When a robot vacuum stops, dust must not fall back out of its bin. We need a non-return flap inside the bin's inlet, 60,000 a year.

The inlet is an opening 46 mm wide and 11 mm high in a nearly upright plastic wall. Air and dirt enter through it. On the inside the wall is flat for 10 mm above the opening and 4 mm below it, and free at both sides.

The flap has to swing well open at about 0.1 kPa, so that it costs almost none of the blower's 8.5 kPa, and fall shut by itself. It sees fine dust, hair and grit, and now and then a rinse with water. There is no room for a hinge pin.

A sheet of rubber can be seal and hinge at once, so I use 0.5 mm EPDM, which stands water and ageing.

The flap is 48 x 19 mm. It overlaps the opening by 1 mm at both sides and below, enough to seal without dragging on the bin's floor. Above the opening 7 mm remain, to be stuck to the wall, and the sheet bends just under that strip. It hangs down, so its own weight closes it.

Is it soft enough? Take a modulus of 5 MPa. A strip 48 mm wide and 0.5 mm thick has a bending stiffness of 2.5 N mm². At 0.1 kPa the air presses with 0.0046 N per mm of height, and over 12 mm the tip moves 0.0046 x 12⁴ / (8 x 2.5) = 5 mm. So it starts to open as asked; how wide it swings in the air stream is to be tested.

The corners are rounded to 1.5 mm. A steel-rule die cuts it from sheet.

The model, in FreeCAD:

```python
"""Inlet flap. Opens under 0.1 kPa, and keeps the dust in when the blower stops. The strip above the opening is stuck down."""

import FreeCAD as App
import Part
from FreeCAD import Vector

THROAT_W = 46


def panel(w, h, r, at=(0, 0)):
    """A face on XY with rounded corners, centred on the point."""
    x0, x1 = at[0] - w / 2, at[0] + w / 2
    y0, y1 = at[1] - h / 2, at[1] + h / 2
    k = r * (1 - 0.5 ** 0.5)
    edges = [
        Part.LineSegment(Vector(x0 + r, y0, 0), Vector(x1 - r, y0, 0)),
        Part.Arc(Vector(x1 - r, y0, 0), Vector(x1 - k, y0 + k, 0), Vector(x1, y0 + r, 0)),
        Part.LineSegment(Vector(x1, y0 + r, 0), Vector(x1, y1 - r, 0)),
        Part.Arc(Vector(x1, y1 - r, 0), Vector(x1 - k, y1 - k, 0), Vector(x1 - r, y1, 0)),
        Part.LineSegment(Vector(x1 - r, y1, 0), Vector(x0 + r, y1, 0)),
        Part.Arc(Vector(x0 + r, y1, 0), Vector(x0 + k, y1 - k, 0), Vector(x0, y1 - r, 0)),
        Part.LineSegment(Vector(x0, y1 - r, 0), Vector(x0, y0 + r, 0)),
        Part.Arc(Vector(x0, y0 + r, 0), Vector(x0 + k, y0 + k, 0), Vector(x0 + r, y0, 0)),
    ]
    return Part.Face(Part.Wire([edge.toShape() for edge in edges]))


BIN_INLET = (THROAT_W, 11)
INLET_FLAP_T = 0.5

part = panel(BIN_INLET[0] + 2, BIN_INLET[1] + 8, 1.5, (0, 3)).extrude(Vector(0, 0, INLET_FLAP_T))

result = part
Part.show(result)
```
